One half of a small greased gearbox with a motor behind it, on the wheel's side. Datum: output shaft axis at the seam; x toward the motor, z outward (mm).

- Other half: pegs 1.5 diameter, 2 long, at (−8.6, ±8.7) and (23.9, ±9). Two 2 x 14 tapping screws enter from this side at (22.7, ±5).
- Output shaft: 5.4 diameter, up to 20 N radial. Its gear, radius 9.3, ends at z 7.3.
- Steel gear pin: 2 diameter at (11.25, 0), tip at z 10 ±0.5. The second spur gear turns on it: its wheel, radius 7.9, ends at z 4.7 and its pinion, radius 2.9, at z 7.3.
- Motor: 20 diameter with flats 15 apart, front face at x 25.9, front boss 6 by 1.6. A soft strap, 1.2 thick with a window 5 wide, pulls it home from x 30.
- A flat hanger, x 15 to 26, bears at z 9.4; M3 screws at (20.6, ±8.75).
- A deck bears 11.5 from the axis, either way up.
- 40,000 a year.

So many seats in one small shell call for a moulding. I use ABS, with 1.4 mm walls, a 1.5 mm floor and 0.6° of draft.

The shaft runs in a 5.5 bore. An 8 mm collar inside brings its face to z 7.45, which stops the gear with 0.15 mm of play and leaves 1.65 of full bore beyond the lead-in: 20 / (5.4 × 1.65) = 2.2 MPa. The gear pin enters a blind 2.04 hole that runs to z 10.6, room for its longest tip; a stud outside covers it.

The case is 23 high, so it meets the deck whichever way up. The tapping screws' heads sink 2 mm, because the hanger lies over them.

Behind the gears, half a cradle holds the motor as far as x 37, with a flared mouth. Its wall is thinner: 1.2 mm at the sides and 1.05 over the motor's flat. The strap's hook is 4.6 wide with a 0.6 barb. A window under it lets the mould form the barb without a slide.

The part in FreeCAD (millimetres):

```python
"""Outer case."""

import FreeCAD as App
import Part
from FreeCAD import Vector
import math

DRAFT = 0.6  # degrees on moulded walls
LEAN = math.tan(math.radians(DRAFT))
RUN = 0.2  # play of a moulded or punched bore on its shaft
GEAR_RUN = 0.1  # the same in the gear train, whose bores are cored by ground pins and hold +-0.03
LEAD_IN = 0.3
SNUG, END_PLAY = 0.04, 0.15  # play of a pin in its seat, and along a shaft
DECK_Z = 44
TYRE_D = 65
AXLE_Z = TYRE_D / 2
CASE_NOSE, CASE_REAR, CASE_W, CASE_CORNER = -11.2, 25.8, 18.8, 4.5
CASE_H = 2 * (DECK_Z - AXLE_Z)
CASE_WALL, CASE_FLOOR = 1.4, 1.5
ROOM_Z = CASE_W / 2 - CASE_FLOOR
MOUNT_X, MOUNT_PITCH, MOUNT_HOLE, MOUNT_BOSS_D = 20.6, 17.5, 3.1, 5.1  # TT motor mounting face
CASE_SCREWS = [(22.7, 5), (22.7, -5)]
CASE_SCREW_D = 2
CASE_SCREW_SINK = 2
SCREW_BOSS_D = 4.2
PASSAGE_D = 2.2
NOSE_PEGS, REAR_PEGS = [(-8.6, 8.7), (-8.6, -8.7)], [(23.9, 9), (23.9, -9)]
PEG_D, PEG_H, PEG_BOSS_D = 1.5, 2, 3.2
LUG, LUG_HOLE = (5, 5, 1.3), 2.6
CRADLE_END, CRADLE_D, CRADLE_Z, CRADLE_END_DRAFT = 37, 22.5, 8.6, 3
HOOK_X, HOOK_L, HOOK_W, BARB, BARB_Z, BARB_T, HOOK_WINDOW_L = 30, 2.4, 4.6, 0.6, 10, 0.9, 2
STUD_D, STUD_H = 4, 2  # a stud on each face, which holds the end of the gear pin
COLLAR_D = 8  # round the shaft's bore, inside
POCKET_PLAY, POCKET_LEAD_IN = 0.1, (1.2, 20)  # round the motor; length and angle of the mouth
SHAFT_D = 5.4
MODULE = 0.5
PINION = 15
WHEEL = 30
CENTRES = MODULE * (PINION + WHEEL) / 2
PIN_D, GEAR_PIN_L, GEAR_PIN_ROOM = 2, 20, 0.6  # ISO 2338 pin, pressed home in the inner case; the room beyond its tip takes its +-0.5 of length
OUTPUT_WHEEL = (5.1, 7.3)
SOCKET_Z, SECOND_TOP = OUTPUT_WHEEL  # the output gear and the second spur gear both end at SECOND_TOP
OUTER_BEARING_Z = SECOND_TOP + END_PLAY
MOTOR_X = 25.9
MOTOR_D = 20
MOTOR_FLATS = 15
MOTOR_L = 25
FRONT_BOSS_D = 6


def double_d(d, flats, x):
    """A circle with two flats, square to z, in the plane at x."""
    r, z = d / 2, flats / 2
    y = math.sqrt(r**2 - z**2)
    a, b, c, e = Vector(x, y, -z), Vector(x, y, z), Vector(x, -y, z), Vector(x, -y, -z)
    return Part.Wire([
        Part.Arc(a, Vector(x, r, 0), b).toShape(),
        Part.LineSegment(b, c).toShape(),
        Part.Arc(c, Vector(x, -r, 0), e).toShape(),
        Part.LineSegment(e, a).toShape(),
    ])


def side_profile(points, width):
    """A profile of (x, z) points, extruded to both sides of y = 0."""
    points = [Vector(x, -width / 2, z) for x, z in points]
    return Part.Face(Part.makePolygon(points + points[:1])).extrude(Vector(0, width, 0))


def plain_bore(d, low, high):
    """A straight bore with a lead-in at its lower end."""
    points = [(0, low), (d / 2 + LEAD_IN, low), (d / 2, low + LEAD_IN), (d / 2, high), (0, high), (0, low)]
    profile = Part.Face(Part.makePolygon([Vector(x, 0, z) for x, z in points]))
    return profile.revolve(Vector(0, 0, 0), Vector(0, 0, 1), 360)


def case_outline(inset, z):
    nose, rear, side = CASE_NOSE + inset, CASE_REAR - inset, CASE_H / 2 - inset
    r = CASE_CORNER - inset
    m = r * (1 - math.sqrt(0.5))
    a, b = Vector(rear, -side, z), Vector(rear, side, z)
    c, d = Vector(nose + r, side, z), Vector(nose, side - r, z)
    e, f = Vector(nose, r - side, z), Vector(nose + r, -side, z)
    return Part.Wire([
        Part.LineSegment(a, b).toShape(),
        Part.LineSegment(b, c).toShape(),
        Part.Arc(c, Vector(nose + m, side - m, z), d).toShape(),
        Part.LineSegment(d, e).toShape(),
        Part.Arc(e, Vector(nose + m, m - side, z), f).toShape(),
        Part.LineSegment(f, a).toShape(),
    ])


def case_block(inset, height):
    """The case's outline, raised with draft."""
    return Part.makeLoft([case_outline(inset, 0), case_outline(inset + height * LEAN, height)], True, True)


def web(points):
    """A convex polygon raised to the floor of the case, growing with the draft."""
    points = [Vector(x, y, 0) for x, y in points]
    top = []
    for before, here, after in zip(points[-1:] + points[:-1], points, points[1:] + points[:1]):
        a, b = (here - before).normalize(), (after - here).normalize()
        top.append(here + (a - b) * (ROOM_Z * LEAN / a.cross(b).Length) + Vector(0, 0, ROOM_Z))
    return Part.makeLoft([Part.makePolygon(points + points[:1]), Part.makePolygon(top + top[:1])], True, True)


def cradle_solid(d, flat_z):
    """Half a flat-sided barrel along x, from the gearbox's rear wall to the drafted end of the cradle."""
    start = CASE_REAR - CASE_WALL / 2
    barrel = Part.Face(double_d(d, 2 * flat_z, start)).extrude(Vector(CRADLE_END - start, 0, 0))
    end_top = CRADLE_END - CASE_W * math.tan(math.radians(CRADLE_END_DRAFT))
    return barrel.common(side_profile([(0, 0), (CRADLE_END, 0), (end_top, CASE_W), (0, CASE_W)], 2 * CASE_H))


def motor_pocket():
    d, flats = MOTOR_D + POCKET_PLAY, MOTOR_FLATS + POCKET_PLAY
    mouth, angle = POCKET_LEAD_IN
    flare = 2 * mouth * math.tan(math.radians(angle))
    pocket = Part.Face(double_d(d, flats, CASE_REAR)).extrude(Vector(MOTOR_L, 0, 0))
    pocket = pocket.fuse(Part.makeLoft([double_d(d, flats, CRADLE_END - mouth), double_d(d + flare, flats + flare, CRADLE_END)], True, True))
    rear = CASE_REAR + MOTOR_L
    return pocket.common(side_profile([(CASE_REAR, 0), (rear, 0), (rear, CASE_W), (CASE_REAR + CASE_W * LEAN, CASE_W)], 2 * CASE_H))


def hook_window():
    """The opening under the strap hook, through which its barb is moulded."""
    width, low = HOOK_W + 0.6, MOTOR_FLATS / 2 - 0.5
    return Part.makeBox(HOOK_WINDOW_L, width, BARB_Z - low, Vector(HOOK_X - HOOK_WINDOW_L, -width / 2, low))


def case_half():
    """What both halves share; the seam is at z = 0."""
    mounts = [(MOUNT_X, side * MOUNT_PITCH / 2) for side in (1, -1)]
    case = case_block(0, CASE_W / 2)
    case = case.makeFillet(0.8, [e for e in case.Edges if all(abs(v.Z - CASE_W / 2) < 0.01 for v in e.Vertexes) and e.CenterOfMass.x < CASE_REAR - 1])
    case = case.fuse(cradle_solid(CRADLE_D, CRADLE_Z)).removeSplitter()
    case = case.cut(case_block(CASE_WALL, ROOM_Z))
    case = case.makeFillet(0.4, [e for e in case.Edges if all(abs(v.Z - ROOM_Z) < 0.01 for v in e.Vertexes)])
    for places, d in ((mounts, MOUNT_BOSS_D), (CASE_SCREWS, SCREW_BOSS_D), (NOSE_PEGS, PEG_BOSS_D)):
        for x, y in places:
            case = case.fuse(Part.makeCone(d / 2, d / 2 + ROOM_Z * LEAN, ROOM_Z, Vector(x, y, 0)))
        case = case.removeSplitter()
    wall_x, wall_y = CASE_REAR - CASE_WALL / 2, (CASE_H - CASE_WALL) / 2
    for side, mount, screw in zip((1, -1), mounts, CASE_SCREWS):  # webs that tie the rear bosses into the corners
        case = case.fuse(web([mount, screw, (wall_x, screw[1]), (wall_x, side * wall_y), (MOUNT_X, side * wall_y)][::side])).removeSplitter()
    case = case.cut(motor_pocket())
    # seat of the motor's front boss, and way in for its pinion
    seat = plain_bore(FRONT_BOSS_D + RUN, 0, MOTOR_X - MOUNT_X + 0.5)
    seat.Placement = App.Placement(Vector(MOTOR_X, 0, 0), App.Rotation(Vector(0, 1, 0), -90))
    case = case.cut(seat).removeSplitter()
    case = case.fuse(Part.makeBox(LUG[0] + CASE_WALL / 2, LUG[1], LUG[2], Vector(CASE_NOSE - LUG[0], -LUG[1] / 2, 0))).removeSplitter()
    # strap hook
    hook = side_profile([(HOOK_X, CRADLE_Z), (HOOK_X + HOOK_L, CRADLE_Z), (HOOK_X + HOOK_L / 3, BARB_Z + BARB_T), (HOOK_X - BARB, BARB_Z + BARB_T), (HOOK_X - BARB, BARB_Z), (HOOK_X, BARB_Z)], HOOK_W)
    case = case.fuse(hook).removeSplitter()
    case = case.cut(hook_window())
    case = case.fuse(Part.makeCylinder(STUD_D / 2, STUD_H, Vector(CENTRES, 0, CASE_W / 2))).removeSplitter()
    for x, y in mounts:
        case = case.cut(Part.makeCone(MOUNT_HOLE / 2 + CASE_W / 2 * LEAN, MOUNT_HOLE / 2, CASE_W / 2, Vector(x, y, 0)))
    case = case.cut(Part.makeCylinder(LUG_HOLE / 2, LUG[2] + 2, Vector(CASE_NOSE - LUG[0] / 2, 0, -1)))
    return case.removeSplitter()


case = case_half()
for x, d in ((0, COLLAR_D), (CENTRES, STUD_D)):  # the output gear and the second spur gear run against these
    case = case.fuse(Part.makeCylinder(d / 2, CASE_FLOOR, Vector(x, 0, OUTER_BEARING_Z))).removeSplitter()
case = case.cut(plain_bore(SHAFT_D + GEAR_RUN, OUTER_BEARING_Z, CASE_W))
case = case.cut(plain_bore(PIN_D + SNUG, OUTER_BEARING_Z, GEAR_PIN_L / 2 + GEAR_PIN_ROOM).translated(Vector(CENTRES, 0, 0)))
for x, y in CASE_SCREWS:
    sink_wall = CASE_SCREW_SINK + CASE_WALL
    case = case.fuse(Part.makeCylinder(CASE_SCREW_D + 0.8, sink_wall, Vector(x, y, CASE_W / 2 - sink_wall))).removeSplitter()
    case = case.cut(Part.makeCylinder(CASE_SCREW_D, CASE_SCREW_SINK, Vector(x, y, CASE_W / 2 - CASE_SCREW_SINK)))
    case = case.cut(Part.makeCone(PASSAGE_D / 2 + ROOM_Z * LEAN, PASSAGE_D / 2 - CASE_FLOOR * LEAN, CASE_W / 2, Vector(x, y, 0)))
for x, y in NOSE_PEGS + REAR_PEGS:
    case = case.cut(Part.makeCone((PEG_D + 0.1) / 2, (PEG_D + 0.1) / 2 - 3 * PEG_H * LEAN, 3 * PEG_H, Vector(x, y, 0)))

result = case.removeSplitter()
Part.show(result)
```
